The upper half of a disinfection robot lifts off its base for service, and stands on four posts that each need a socket like this, 800 a year. Taking the top of the base's 3 mm plate as zero, an M8 x 20 button-head screw (head 14 x 4.4 mm) goes down through a 12 mm hole, coated to about 11.9 mm, into a pillar; the post's shoulder must rest at 25 mm, and its spigot, 14 mm thick and 16 mm long, has a groove 8 mm in diameter and 5.4 mm wide, centred at 17 mm. Each socket carries up to 150 N down and 30 N sideways, must let any upper half fit any base, must keep the post from lifting by a screw reached from the side, and has a 34 mm hole in the surrounding cover as its room.

Heights settle the inside. Between shoulder and plate there are 25 mm; the spigot takes 16 and the screw head 4.4, so the floor can be 4 mm and leaves 0.6 mm free. The M8 screw then reaches 13 mm into the pillar.

The bore is 15 mm, which gives the spigot 0.5 mm all round for differences between robots. A pilot of 11.7 x 2.5 mm centres the cup in the plate and stops short of the pillar, so the cup clamps on the plate.

The outside is 32 mm. That leaves a thick wall with 7.5 mm of M5 thread for the lock screw. Its head tightens on a spot face 1 mm deep. An M5 x 10 then reaches 2 mm into the groove and stays 1 mm off its floor, so it holds the post down without bending it.

The cup is turned from 6061 bar, cross-drilled on the mill and black anodised.

The part in FreeCAD (millimetres):

```python
"""Post cup. Screwed down through the base's plate into a pillar, with its lock screw reached from the side; z = 0 is the top of the plate."""

import FreeCAD as App
import Part
from FreeCAD import Vector

SLOT_FLOOR = 242
PILLAR_THREAD = 8
PILOT = (11.7, 2.5, 0.3)
CUP_D = 32
CUP_H = 25
CUP_BORE = 15
CUP_FLOOR = 4
SPIGOT = (14, 16, 1.5)
POST_Z = SLOT_FLOOR + CUP_H
LOCK_Z = POST_Z - SPIGOT[1] / 2
LOCK_SEAT_D, LOCK_SEAT_DEEP = 10, 1  # the spot face on which a lock screw's head tightens
CLEAR = {3: 3.4, 4: 4.5, 5: 5.5, 6: 6.6, 8: 9}  # clearance holes
FRONT = Vector(0, 1, 0)


def half_section(*points):
    """A section of (radius, z) points, to be revolved about z."""
    corners = [Vector(r, 0, z) for r, z in points]
    return Part.Face(Part.makePolygon(corners + corners[:1]))


bore, hole = CUP_BORE / 2, CLEAR[PILLAR_THREAD] / 2
pilot, step, edge = PILOT[0] / 2, *PILOT[1:]
cup = half_section((hole, -step), (pilot - edge, -step), (pilot, edge - step), (pilot, 0), (CUP_D / 2, 0), (CUP_D / 2, CUP_H),
                   (bore + 0.5, CUP_H), (bore, CUP_H - 0.5), (bore, CUP_FLOOR), (hole, CUP_FLOOR))
cup = cup.revolve(Vector(0, 0, 0), Vector(0, 0, 1), 360)

lock_z = LOCK_Z - SLOT_FLOOR
lock_hole = Part.makeCylinder(2.5, CUP_D / 2, Vector(0, 0, lock_z), FRONT)  # M5
lock_seat = Part.makeCylinder(LOCK_SEAT_D / 2, 2 * LOCK_SEAT_DEEP, Vector(0, CUP_D / 2 - LOCK_SEAT_DEEP, lock_z), FRONT)
cup = cup.cut(lock_hole).cut(lock_seat)

result = cup
Part.show(result)
```
